Rotating outer body of a mower's geared wheel hub. Datum: its joint face with the hub cover; distances run outward.

- Cover: spigot 80.94 across and 6 long, O-ring 81 x 1.5, six M3 x 8 screws on a 96 circle through a 3 mm flange.
- Motor rotor: 70 across, reaching to 26.
- Ring gear: 79.9 across, from 30 to 38, bonded.
- Bearing 626: 19 across, from 46 to 52, pressed in.
- Planet carrier, which stands still: 56.2 across, from 38.5 to 44.5. Its axle ends at 52.
- Wheel: bolts to a face at 56 with six M4 screws on a 76 circle, which reach in by 8 at most.
- Outside: the wheel's own screw heads begin at 6.1 on a 99 circle, from 9 on its bore is 88, and from 51 on 86.4.
- Loads: 350 N at the tread in a drop; 6 N m.
- Mud, hosing, -10 to 40 °C.
- Our boring bars reach 54.
- 320,000 a year.

This is a cup that must be round and true inside, and cheap outside. I die-cast it in A380 and turn only the seats. All of them are bored in one chucking from the open side, so ring gear and bearing share an axis. The deepest seat ends at 52 mm, within the bar's 54.

The wall is about 3 mm, and a good 5 mm from the ring gear to the closed end. The bore steps down from 81 mm at the cover's spigot to 80 at the ring gear. The ring has 0.1 mm of room for its adhesive.

The cover's screws go into six lugs outside the wall. The lugs end at 5 mm, as do the screw tips, so they stay 1.1 mm short of the wheel's screw heads however the wheel is turned. That still gives 5 mm of thread, 1.7 times the diameter.

The wheel's screws enter six bosses inside the closed end. These are blind, so water can't follow the threads.

The part in FreeCAD (millimetres):

```python
"""Hub drum. Its joint face with the cover lies at z = 29, and z runs outward."""

import math
import FreeCAD as App
import Part
from FreeCAD import Vector

COVER_Z, DRUM_END, LUG_R, CAP_R, MESH_Z = 29, 85, 48, 38, (59, 67)
LUG_TOP = COVER_Z + 5  # the lugs and their screws end short of the heads of the wheel's own screws, however the wheel is turned
DRUM_SEAT = 18.99 / 2
DRUM_BORE = [(42.5, COVER_Z), (42.5, COVER_Z + 1.2), (40.5, COVER_Z + 1.2), (40.5, 57.5), (40, 58.5), (40, MESH_Z[1])]


def lug_outline(inset, z):
    """The closed outline of the lug at LUG_R on the x axis, moved inward by inset."""
    x0, x1, y, r = LUG_R - 4.5 + inset, LUG_R + 4.2 - inset, 4.2 - inset, 4.1 - inset
    cx, cy, d = x1 - r, y - r, r * math.sqrt(0.5)
    return Part.Wire([
        Part.LineSegment(Vector(x0, -y, z), Vector(cx, -y, z)).toShape(),
        Part.Arc(Vector(cx, -y, z), Vector(cx + d, -cy - d, z), Vector(x1, -cy, z)).toShape(),
        Part.LineSegment(Vector(x1, -cy, z), Vector(x1, cy, z)).toShape(),
        Part.Arc(Vector(x1, cy, z), Vector(cx + d, cy + d, z), Vector(cx, y, z)).toShape(),
        Part.LineSegment(Vector(cx, y, z), Vector(x0, y, z)).toShape(),
        Part.LineSegment(Vector(x0, y, z), Vector(x0, -y, z)).toShape(),
    ])


def lean(height, draft):
    return abs(height) * math.tan(math.radians(draft))


def spun(*profile):
    """A profile (r, z) revolved about Z."""
    points = [Vector(r, 0, z) for r, z in profile]
    face = Part.Face(Part.makePolygon(points + points[:1]))
    return face.revolve(Vector(0, 0, 0), Vector(0, 0, 1), 360)


def polar(shape, count=6):
    """Copies of a shape, evenly spaced about Z."""
    return [shape.rotated(Vector(0, 0, 0), Vector(0, 0, 1), k * 360 / count) for k in range(count)]


outside = [(45, COVER_Z), (44.8, LUG_TOP), (43.7, LUG_TOP), (43, DRUM_END - 1), (42, DRUM_END), (0, DRUM_END)]
nave = [(0, 82.5), (7, 82.5), (7.1, 81), (DRUM_SEAT, 81), (DRUM_SEAT, 74.5), (13, 74.5), (13.4, 82), (37.5, 82), (38, MESH_Z[1])]
bore = DRUM_BORE[::-1]

# seats of 19 for bearing 626 and of 80 for the ring gear, groove for O-ring 81 x 1.5
drum = spun(*outside, *nave, *bore)

lug = Part.makeLoft([lug_outline(0, COVER_Z), lug_outline(lean(LUG_TOP - COVER_Z, 2), LUG_TOP)], True, True)
lug_hole = Part.makeCylinder(1.5, LUG_TOP - COVER_Z + 2, Vector(LUG_R, 0, COVER_Z - 1))
drum = drum.multiFuse(polar(lug)).removeSplitter()
drum = drum.cut(polar(lug_hole))

boss = Part.makeCone(4.2 - lean(83 - 69.5, 2), 4.2, 83 - 69.5, Vector(CAP_R, 0, 69.5))
cap_hole = spun((0, DRUM_END), (2, DRUM_END), (2, 75.5), (1.65, 75.5), (1.65, 72.5), (0, 71.5)).translated(Vector(CAP_R, 0, 0))
drum = drum.multiFuse(polar(boss)).removeSplitter()
drum = drum.cut(polar(cap_hole))

result = drum.removeSplitter()
Part.show(result)
```
